We need 300 a year of the tube that stands on a rotary coupling's hollow shaft, opens into its bore and carries a gauge and a gas valve on a tee.

Heights are from the shaft's axis. The shaft is 17-4PH, 25 mm outside with a 4 mm wall and a 10 mm hole on top. The joint to it is permanent and leaves no crevice open to vacuum. The tee has a G1/4 port (ISO 228): mouth at 80.5 mm, thread up to 89.5 mm, then a plain 10 mm bore from 92.5 mm to its floor at 97 mm. An O-ring of 7.5 x 1.5 mm seals in that bore. To aim the tee, it is turned back by up to one turn from fully home, and must stay tight.

A turning face passes 13.5 mm from the tube's axis; keep 3 mm clear. Allow for 100 N from any side at 205 mm height, argon at 5 l/min, and vacuum to 1.5 bar.

The joint to the shaft is a weld, so I take 304 and turn the riser from bar, with the saddle milled to the shaft's 12.5 mm radius. The foot is 17 mm across the shaft but only 15 mm along it, which leaves 6 mm to the turning face. It is hollowed to 12 mm, so the weld can fuse the whole thin rim and leave no crevice inside.

Above the foot the tube is 12 mm with a 5 mm passage. The weakest section is just above the foot's cone, where the hollow is still 6 mm wide: 100 N x 191 mm on 159 mm³ gives 120 MPa, which 304 carries.

The top has the G1/4 thread and a 9.95 mm nose. The O-ring's groove is 2 mm wide and leaves 1.15 mm to the bore, for 23% of squeeze. It ends 3 mm from the tip. A full turn back adds 1.34 mm, so it is still inside the 4.5 mm plain bore.

The part in CadQuery (millimetres):

```python
"""Riser."""

import cadquery as cq

EDGE = 0.3  # broken edges
SHAFT_D = 25
GLAND_DEPTH = 1.15
GLAND_W = 2
G14_D = 13.16
PORT_DEPTH = 16.5
TURNED_BACK = 0.7
PORT_BORE = 10
NOSE_D, NOSE_L, NOSE_LAND, PASSAGE_D = 9.95, 5.5, 1, 5
NOSE_ROOT = NOSE_L + (G14_D - NOSE_D) / 2
TEE_HEIGHT = 100
BOSS_END = 19.5
RISER_FLOOR = BOSS_END - PORT_DEPTH
RISER_D, RISER_TOP, RISER_THREAD_AT = 12, TEE_HEIGHT - RISER_FLOOR - TURNED_BACK, TEE_HEIGHT - BOSS_END
FOOT_D, FOOT_AT, FOOT_KNEE, FOOT_TOP = 17, 9, 11, 14.5
BELL_D, BELL_AT = 12, 11.5  # the foot is hollow, so that the weld fuses its whole rim and leaves no crevice


def turned(*points):
    """Revolves (diameter, height) points about the Z axis."""
    outline = [(0, points[0][1]), *[(d / 2, z) for d, z in points], (0, points[-1][1])]
    return cq.Workplane("XZ").polyline(list(dict.fromkeys(outline))).close().revolve(360, (0, 0, 0), (0, 1, 0))


def stud_end(end):
    """The outline of a G1/4 stud, from its thread over the O-ring's groove to its end."""
    root, wall = PORT_BORE - 2 * GLAND_DEPTH, end - NOSE_LAND
    return [(G14_D, end - NOSE_ROOT), (NOSE_D, end - NOSE_L), (NOSE_D, wall - GLAND_W), (root, wall - GLAND_W), (root, wall),
            (NOSE_D, wall), (NOSE_D, end - EDGE), (NOSE_D - 2 * EDGE, end)]


riser = turned((FOOT_D, FOOT_AT), (FOOT_D, FOOT_KNEE), (RISER_D, FOOT_TOP), (RISER_D, RISER_THREAD_AT - 1),
               (G14_D, RISER_THREAD_AT), *stud_end(RISER_TOP))
riser = riser.edges(cq.selectors.BoxSelector((-1, -1, FOOT_KNEE - 0.1), (1, 1, FOOT_KNEE + 0.1))).fillet(4)

passage = cq.Workplane("XY", origin=(0, 0, FOOT_AT)).circle(PASSAGE_D / 2).extrude(RISER_TOP - FOOT_AT)
bell = turned((BELL_D, FOOT_AT), (BELL_D, BELL_AT), (0, BELL_AT + BELL_D / 2))
saddle = cq.Workplane("YZ").circle(SHAFT_D / 2).extrude(FOOT_D, both=True)

result = riser.cut(passage).cut(bell).cut(saddle)
```
